The spray tank is lowered by hand between two rails and must end up centred, so that its liquid coupling meets. A guide on each rail does this, in a channel in the tank's side. Both guides are to be the same part, though only one holds the coupling; 4,000 a year.

Datum: the rail's inner face, mid-channel, at the guide's lower edge; depth is measured toward the tank.

- The channel's floor is 23 mm deep and 41 mm wide, and its sides open by 10 degrees each toward the rail. Over its lowest 30 mm the floor flares, to about 4 mm deeper at the end. Leave 0.6 mm of play.
- M3 threads in the rail: 11 mm to either side, 14 up.
- The coupling socket has a 13 mm neck, upright at 11.5 mm depth. Its flange rests on the guide's top at 30 mm height, and a 17 mm nut sits 3.2 mm below. It must float 1.2 mm every way.

The 11 kg tank pushes sideways in turns. Expect spills.

The brief asks for a lead-in, a close fit and a floating seat in one piece. I mould a hood in stiff PA6-GF30. Its back and roof are about 3 mm thick, and its side walls thicken toward the rail.

In plan it repeats the channel's shape, 0.6 mm smaller, so its splayed sides centre the tank. Seen from the tank, its upper corners slope in to a top 23 mm wide. The channel is 41 mm wide, so a tank that arrives up to 9 mm off along the rails still finds its way down. Across them the hood has no slope: there the channel's flared floor leads the tank in, from up to about 4 mm off.

The top has a hole of 13 + 2 x 1.2 = 15.4 mm, in which the neck floats. The hood is open below, for nut and hose, and toward the tank. When the coupling floats toward the rail, its nut would touch the back wall, so that wall has a slot about 14 mm wide.

Two plain holes take the M3 screws, with their heads inside the hood. The guide without a coupling simply keeps its hole empty.

The part in build123d (millimetres):

```python
"""Tank guide. A hood on the inside of a rail, in the tank's channel, whose sloping shoulders lead the tank in. In one of the two the coupling floats. y = 0 meets the rail, and the tank lies toward -y."""

import math
from build123d import *

CUT, COMMON = Mode.SUBTRACT, Mode.INTERSECT
DEEP_DRAFT = 0.6
SHUT_OFF = 3  # degrees, where the two halves of a mould meet in a window
CLEAR = {2.9: 3.2, 3: 3.4, 4: 4.5}
RAIL_Y = 105.5
RAIL_WIDTH = 25
RAIL_INSIDE = RAIL_Y - RAIL_WIDTH / 2
CHANNEL_HALF = 20.5
CHANNEL_Y = 70
CHANNEL_SPLAY = 10
COUPLING_Y = 81.5
COUPLING_D = 13
COUPLING_FLOAT = 1.2
GUIDE_HEIGHT = 30
GUIDE_WALL = 3
GUIDE_PLAY = 0.6
GUIDE_SCREWS = [(x, 14) for x in (-11, 11)]
GUIDE_ROOM = (17.6, 15)  # half the width of the room in a guide, and the height of its leaning sides


def slope(degrees):
    return math.tan(math.radians(degrees))


def pad(outline, plane, height, draft=0, radius=0, both=False, mode=Mode.ADD):
    """Feature: a polygon, extruded from a plane."""
    anticlockwise = sum(a[0] * b[1] - a[1] * b[0] for a, b in zip(outline, outline[1:] + outline[:1])) > 0
    with BuildSketch(plane) as sketch:
        Polygon(*(outline if anticlockwise else outline[::-1]), align=None)
        if radius:
            fillet(sketch.vertices(), radius)
    return extrude(sketch.sketch, abs(height), dir=plane.z_dir * math.copysign(1, height), taper=draft, both=both, mode=mode)


def between(x0, x1, y0, y1):
    return [(x0, y0), (x1, y0), (x1, y1), (x0, y1)]


def pegs(places, way, d, length, draft=0, mode=Mode.ADD):
    """Feature: round bosses or holes that run from each place along way, and narrow by the draft."""
    with Locations(*[Plane(at, z_dir=way).location for at in places]):
        if draft:
            return Cone(d / 2, d / 2 - length * slope(draft), length, align=(Align.CENTER, Align.CENTER, Align.MIN), mode=mode)
        return Cylinder(d / 2, length, align=(Align.CENTER, Align.CENTER, Align.MIN), mode=mode)


def channel_outline(floor, mouth, grow):
    """A length of the channel in the tank's side, between two values of y."""
    half = [(CHANNEL_HALF + grow + (y - CHANNEL_Y) * slope(CHANNEL_SPLAY), y) for y in (floor, mouth)]
    return [*half, *[(-x, y) for x, y in half[::-1]]]


plan = [(x, y - RAIL_INSIDE) for x, y in channel_outline(CHANNEL_Y + GUIDE_PLAY, RAIL_INSIDE + 5, -GUIDE_PLAY)]
top, shoulder, foot = 11.5, 14, 25
gable = [(foot, 0), (foot, shoulder - 6), (top, GUIDE_HEIGHT)]
with BuildPart() as guide:
    pad(plan, Plane.XY, GUIDE_HEIGHT, 0.5, 3)
    pad([*gable, *[(-x, z) for x, z in gable[::-1]]], Plane.XZ, 30, both=True, mode=COMMON)
    pad(between(-30, 30, 0, 10), Plane.XY, GUIDE_HEIGHT, mode=CUT)
    room = [(GUIDE_ROOM[0], 0), (GUIDE_ROOM[0] - GUIDE_ROOM[1] * slope(SHUT_OFF), GUIDE_ROOM[1]), (top - 1.5, GUIDE_HEIGHT - GUIDE_WALL)]
    with BuildPart(mode=CUT):
        pad([*room, *[(-x, z) for x, z in room[::-1]]], Plane.XZ, 30)
        split(bisect_by=Plane(Pos(0, 0.03 - GUIDE_WALL, GUIDE_SCREWS[0][1]) * Rot(90 + DEEP_DRAFT, 0, 0)), keep=Keep.TOP)
    pad([(7.3, 0), (7, GUIDE_HEIGHT - GUIDE_WALL), (-7, GUIDE_HEIGHT - GUIDE_WALL), (-7.3, 0)], Plane.XZ, GUIDE_WALL + 1, mode=CUT)
    pegs([(0, COUPLING_Y - RAIL_INSIDE, GUIDE_HEIGHT)], (0, 0, -1), COUPLING_D + 2 * COUPLING_FLOAT, GUIDE_WALL, mode=CUT)
    pegs([(x, 0, z) for x, z in GUIDE_SCREWS], (0, -1, 0), CLEAR[3], GUIDE_WALL + 1, mode=CUT)

result = guide.part
```
